- Upright of a light welded frame that carries a wall band's sheet panels.
- Datum: the band's mid-height.
- It stands between two horizontal aluminium tubes, 20 mm square, with centres at -410 and +413 mm, and is welded to both.
- Seven posts are held sideways by brackets, with 4.2 mm sheet screws at -145, -115, +85 and +115.
- The last post at one end also takes a cover with such screws at ±350. The eighth, at the other end, is turned a quarter and takes a panel at ±350 and ±115.
- Two posts also have cross members welded on.
- Load: about 45 N of band weight each.
- Indoors, hidden. 1,600 a year, preferably all alike.

Eight posts do three slightly different jobs, but their screw heights don't conflict. I give every post all six holes, at ±350, -145, ±115 and +85, so one piece fits everywhere.

It is a 20 x 20 x 2 mm tube in aluminium 6061-T6, the same size and metal as its neighbours, so it welds to them flush. The clear height between them is from -400 to +403, hence 803 mm. The 2 mm wall gives a 4.2 mm sheet screw enough to cut its thread in, from a 3.3 mm hole. For 45 N the section is ample.

The tube is sawn square. The holes go through both walls and are drilled before welding. The horizontal tubes close the post's ends, so these holes are its only vents: without them the trapped air heats up and blows through the last weld. They lie 50 mm or more from any weld, so the heat hardly shifts them.

CAD program (CadQuery, mm):

```python
"""Frame post."""

import cadquery as cq

MID_Z = 1140                                        # height above the floor
BAND_H = 850
BAND_T = 2
TUBE = 20
TUBE_WALL = 2
TUBE_R = 2
FRAME_Y = BAND_H / 2 - BAND_T - TUBE / 2
PANEL_PLAY = 3
FRAME_YS = (PANEL_PLAY - FRAME_Y, FRAME_Y)
POST_YS = (FRAME_YS[0] + TUBE / 2, FRAME_YS[1] - TUBE / 2)
STANDOFF_ZS = (1010, 1240)
STANDOFF_HOLE_Y = 15
CAP_POST_Y = 350
PILOT = {2.9: 2.3, 3.5: 2.5, 4.2: 3.3, 4.8: 3.3, 6: 4}                # holes for screws that cut their thread
POST_HOLES = [*(z - MID_Z + s * STANDOFF_HOLE_Y for z in STANDOFF_ZS for s in (-1, 1)), -CAP_POST_Y, CAP_POST_Y]


section = (
    cq.Sketch()
    .rect(TUBE, TUBE)
    .vertices()
    .fillet(TUBE_R)
    .reset()
    .rect(TUBE - 2 * TUBE_WALL, TUBE - 2 * TUBE_WALL, mode="s")
)

holes = (
    cq.Workplane("YZ")
    .pushPoints([(y, 0) for y in POST_HOLES])
    .circle(PILOT[4.2] / 2)
    .extrude(TUBE, both=True)
)

post = (
    cq.Workplane("XZ", origin=(0, POST_YS[0], 0))
    .placeSketch(section)
    .extrude(POST_YS[0] - POST_YS[1])
    .cut(holes)
)

result = post
```
